A disposable syringe hangs by its flange in the foot of a dispenser, and must sit firmly without a screw or a catch. This spring holds it down. The datum is the syringe's axis at the groove's roof; x forward, z up.

- Groove: 5 mm high, 13.2 mm in radius, open at the front. Its roof is open in the middle, over a width of 21.8 mm. Behind the axis there is room to x −8.5, over a width of 24.4 mm.
- Flange: 26 mm across, 4.5 mm thick. It slides in from the front and rests on the groove's floor.
- The piston, 11 mm wide, passes through the middle and also enters from the front.
- Side walls: a window on each side, 5.4 mm wide, centred at x −1, from z −4.3 to 1.1. The spring may hold there, and goes in by hand from the front.
- Press the flange down with about 20 N, and take no set if it is knocked upward.
- 10,000 a year.

Flange and groove leave only 0.5 mm of height, so the spring has to be thin strip: 301 stainless, 0.3 mm thick, from a progressive die. It is a U, 24 mm wide and open at the front, so the piston passes between its arms.

Each arm is 4 mm wide and bows down by 0.35 mm over a 15.2 mm span. It is flat only along the tab, from x −3.4 to 1.4, where the fold stiffens it. From there the ends rise in smooth arcs, of 31.4 mm radius behind and 46 mm in front. The flange pushes the bow back by 0.15 mm. The ends are then cantilevers 4.7 and 5.7 mm long, and the pair gives up to 24 N, at about 590 MPa, to be weighed on the first strips. The roof carries the outer 1.1 mm of each arm.

A knock can lift the flange only 0.2 mm more, because then the arms lie flat on the roof. That straightens the arcs, and the tighter one reaches 193,000 × 0.3 / (2 × 31.55), or about 920 MPa. Full-hard 301 yields at some 965 MPa, which leaves only 5% to spare, and the stress that stays in the arcs from their forming takes more than that. So the first press would cost the tighter arc a little of its rise. The die therefore forms the bow slightly too high, and its last station presses each spring flat once, which leaves the 0.35 mm. After that, a knock adds no further set.

A bow of 0.55 mm with straight sloping ends, on arms 3.2 mm wide, would fail here. Pressed flat, each end would be a cantilever 4.4 mm long, bent by 0.55 mm: 3 × 193,000 × 0.3 × 0.55 / (2 × 4.4²) is about 2,500 MPa. Even with the syringe at rest, the pair would press with some 44 N, at about 1,400 MPa, and take a set.

Each 0.05 mm more or less between flange and roof shifts the spring's force by 8 N. So the body's designer is asked to have the groove's mould trimmed to measured flanges, to leave 0.5 mm over them, within 0.05 mm. The bow's sloping front also leads the flange in.

A tab on each side, 4.8 mm wide, turns down outside the flange and stands in the wall's window, so the spring stays put when a syringe is pulled out.

CAD program (CadQuery, mm):

```python
"""Flange spring. A U whose bowed arms press the middle of the flange onto its ledges and, at a knock, roll onto the groove's roof; its tabs stand in the side walls' windows. The origin is on the syringe's axis, at half the strip's thickness: 0.15 mm below the groove's roof."""

import cadquery as cq

WINDOW_X = (1.5, -10)
SYRINGE_X = 2.5
STRIP, STRIP_BEND_R, BAND_BEND_R = 0.3, 1.2, (31.4, 46)  # the band's ends rise in smooth arcs, so that it can be pressed flat
BAND_HALF, BAND_WIDTH, BAND_BACK, BAND_CORNER, BAND_BOW = 12, 4, 2.4, 1, 0.35
TAB_WIDTH, TAB_PATH = 4.8, [(10.5, -BAND_BOW), (13.35, -BAND_BOW), (13.7, -4)]
BAND_PATH = [(-8.1, 0), (-5.7, -BAND_BOW), (4.2, -BAND_BOW), (7.1, 0)]  # about the syringe's axis; the arcs leave it flat only along the tabs


def strip_section(workplane, path, radii=(STRIP_BEND_R,)):
    """The edge of a spring strip that is bent along a path, always to the left, with a radius for each bend."""
    points = [cq.Vector(*point) for point in path]
    runs = [(b - a).normalized() for a, b in zip(points, points[1:])]
    normals = [cq.Vector(-run.y, run.x) for run in runs]
    bends = [
        (point + (m + n) * ((radius + STRIP / 2) / (1 + m.dot(n))), m, n, radius)
        for point, m, n, radius in zip(points[1:], normals, normals[1:], radii)
    ]
    first, last = normals[0] * (STRIP / 2), normals[-1] * (STRIP / 2)

    start = points[0] + first
    section = workplane.moveTo(start.x, start.y)
    for centre, m, n, radius in bends:  # inside of the bends
        p = centre - m * radius
        section = section.lineTo(p.x, p.y).tangentArcPoint(centre - n * radius, relative=False)
    for p in (points[-1] + last, points[-1] - last):
        section = section.lineTo(p.x, p.y)
    for centre, m, n, radius in reversed(bends):  # outside of the bends
        outer = radius + STRIP
        p = centre - n * outer
        section = section.lineTo(p.x, p.y).tangentArcPoint(centre - m * outer, relative=False)
    end = points[0] - first
    return section.lineTo(end.x, end.y).close()


def rounded_block(x, half):
    """A block from x forwards, with rounded upright edges."""
    return (
        cq.Workplane("XY")
        .box(2 * BAND_HALF, 2 * half, 6, centered=(False, True, True))
        .edges("|Z")
        .fillet(BAND_CORNER)
        .translate((x, 0, 0))
    )


back = BAND_PATH[0][0]
band = (
    strip_section(cq.Workplane("XZ"), BAND_PATH, BAND_BEND_R)
    .extrude(BAND_HALF, both=True)
    .intersect(rounded_block(back, BAND_HALF))
    .cut(rounded_block(back + BAND_BACK, BAND_HALF - BAND_WIDTH))
)

tab = strip_section(
    cq.Workplane("YZ").workplane(offset=WINDOW_X[0] - SYRINGE_X),
    [(-y, z) for y, z in TAB_PATH],
).extrude(TAB_WIDTH / 2, both=True)

result = band.union(tab).union(tab.mirror("XZ"))
```
